A small electric delivery vehicle has a welded steel frame. This member runs along one side of it, under the deck, and ties the ends of six cross members together.

Datum: the middle of its length, x along the vehicle.

- Cross members, 40 mm square, butt on its inner face at x = ±170, ±405 and ±540, flush above and below.
- Those at ±405 carry the dampers. On a bump each pushes its end up with 4 kN; the neighbours at ±170 and ±540 hold it down.
- A 25 mm square tower post is welded on top at each ±540.
- The deck lies on top, held by 4.2 mm tapping screws at 0, ±280 and ±503.
- A wheel-arch liner hangs from the underside at each ±405, on one 4.2 mm tapping screw.
- Road spray and salt.
- 200 a year.

The bump decides the section. Between supports at 170 and 540, 4 kN at 405 gives 4,000 x 235 x 135 / 370 = 343 N·m. Square tube of 40 x 40 x 2 in S235 sees about 100 MPa there, with the liner's screw hole in the bottom wall counted, against a yield of 235. It also matches the height of the cross members, so all joints are plain butts on flat faces.

The tube is sawn square to 1,120 mm, which ends it flush with the outer faces of the last cross members. Seven 3.3 mm pilot holes are drilled before welding: five in the top wall for the deck, two in the bottom wall for the liners. Each goes through one wall only. The 2 mm wall takes the tapping screws directly, so no nuts have to be held inside a closed frame. The rail is coated together with the welded frame. That coat doesn't reach far inside, and open ends would let in salt spray, which rusts the bare 2 mm wall from within. So after coating, the rail is sprayed inside with cavity wax through its sawn ends, and each end is shut with a push-in plastic plug for 40 x 40 x 2 tube. The plugs' heads stand a few millimetres beyond the tube, where there is room. The deck's and liners' screws go in after the wax and fill the seven pilot holes.

The model, in CadQuery:

```python
"""Side rail."""

import cadquery as cq

AXLE_X = 405
TUBE, TUBE_WALL = 40, 2
TOWER_X = 540
PILOT = 3.3
ROLLER_X = 490

DECK_SCREW_X, GUIDE_SCREW_X = (-280, 0, 280), ROLLER_X + 13
length = 2 * TOWER_X + TUBE  # after coating, the inside is waxed and both ends are plugged
radius = 3

inside = (
    cq.Workplane("XY")
    .box(length, TUBE - 2 * TUBE_WALL, TUBE - 2 * TUBE_WALL)
    .edges("|X")
    .fillet(radius - TUBE_WALL)
)

result = (
    cq.Workplane("XY")
    .box(length, TUBE, TUBE)
    .edges("|X")
    .fillet(radius)
    .cut(inside)
    .faces(">Z")
    .workplane(origin=(0, 0, 0))
    .pushPoints([(x, 0) for x in (*DECK_SCREW_X, -GUIDE_SCREW_X, GUIDE_SCREW_X)])
    .hole(PILOT, TUBE_WALL)
    .faces("<Z")
    .workplane(origin=(0, 0, 0))
    .pushPoints([(-AXLE_X, 0), (AXLE_X, 0)])
    .hole(PILOT, TUBE_WALL)
)
```
